Each of the two rotary oil valves in a knee damper needs a plug that seals its stem, takes the core's end thrust and leaves room for the motor coupling. That makes 3,000 a year.

Heights are from the top of the valve sleeve, on the valve's axis:

- The block's bore is 11.5 mm, and its top face is at 18.5 mm. A flat plate there holds the plug down.
- The core is 8 mm across, with its shoulder at 0. Its 2.98 mm stem ends at 8.5 mm and turns 90° back and forth.
- The coupling is 8 mm across, from 5 to 15 mm. Its clamping screws, at 6.8 and 13.2 mm, are tightened from one side before the plug enters the block.

Oil under the plug stands at 12 to 23 bar. The valve motor is rated at only 0.025 N m, so friction counts.

Low friction on a small stem decides the layout. An O-ring of 2.8 × 1 mm seals right on the stem, in a 4.6 mm recess that squeezes it by about a fifth. A PTFE washer, 0.5 mm thick, closes that recess and takes the core's thrust.

The body is turned from phosphor bronze, which runs well beside a hardened stem. It is drilled from both ends.

- Outside it measures 11.45 mm. A 2 mm groove holds a 9 × 1.5 mm O-ring against the block.
- It is 18.5 mm long, flush with the block, so the plate bears on it. At 23 bar it pushes up with 2.3 MPa × 104 mm² = 239 N.
- Above 4.5 mm it opens to a 9 mm bore, which clears the coupling by 0.5 mm a side and leaves a 1.2 mm wall.
- Two 3 mm holes in one side let the key reach the coupling's screws.

The part in CadQuery (millimetres):

```python
"""Valve gland. Seals the core's thin stem, takes its thrust and houses the coupler; the motor plate holds it down.
The top of the valve sleeve is at z = 53, and z points up toward the plate."""

import cadquery as cq

BLOCK_TOP = 71.5
STEM_D = 3
SLEEVE_TOP = 53
CUP_D = 11.5
CUP_BORE = 9
CUP_FLOOR = 57.5
CUP_GROOVE_D = 9.1
CUP_SEAL_Z = 55.5
WASHER_D, WASHER_T, STEM_SEAL_D, STEM_SEAL_H = 7, 0.5, 4.6, 1.3
COUPLER_SCREW = 2
COUPLER_SCREWS = (59.8, 66.2)


def barrel(d, z0, z1):
    """A cylinder from z0 to z1."""
    return cq.Workplane("XY", origin=(0, 0, z0)).circle(d / 2).extrude(z1 - z0)


def taper(d0, d1, z0, z1):
    """A cone from d0 at z0 up to d1 at z1."""
    return cq.Workplane(obj=cq.Solid.makeCone(d0 / 2, d1 / 2, z1 - z0, pnt=cq.Vector(0, 0, z0)))


def groove(d, z0, z1):
    """The ring that a groove turned down to d takes away."""
    return cq.Workplane("XY", origin=(0, 0, z0)).circle(d / 2 + 10).circle(d / 2).extrude(z1 - z0)


gland = (
    barrel(CUP_D - 0.05, SLEEVE_TOP, BLOCK_TOP)
    .faces("<Z")
    .chamfer(0.4)
    .cut(groove(CUP_GROOVE_D, CUP_SEAL_Z - 1, CUP_SEAL_Z + 1))
    .cut(barrel(CUP_BORE, CUP_FLOOR, BLOCK_TOP))
)
for d, depth in ((WASHER_D + 1.5, WASHER_T), (STEM_SEAL_D, WASHER_T + STEM_SEAL_H), (STEM_D + 0.1, CUP_FLOOR - SLEEVE_TOP)):
    gland = gland.cut(barrel(d, SLEEVE_TOP, SLEEVE_TOP + depth))
gland = gland.cut(taper(STEM_SEAL_D + 0.4, STEM_SEAL_D, SLEEVE_TOP + WASHER_T, SLEEVE_TOP + WASHER_T + 0.2))

screw_holes = (
    cq.Workplane("XZ")
    .pushPoints([(0, z) for z in COUPLER_SCREWS])
    .circle((COUPLER_SCREW + 1) / 2)
    .extrude(CUP_D)
)

result = gland.cut(screw_holes)
```
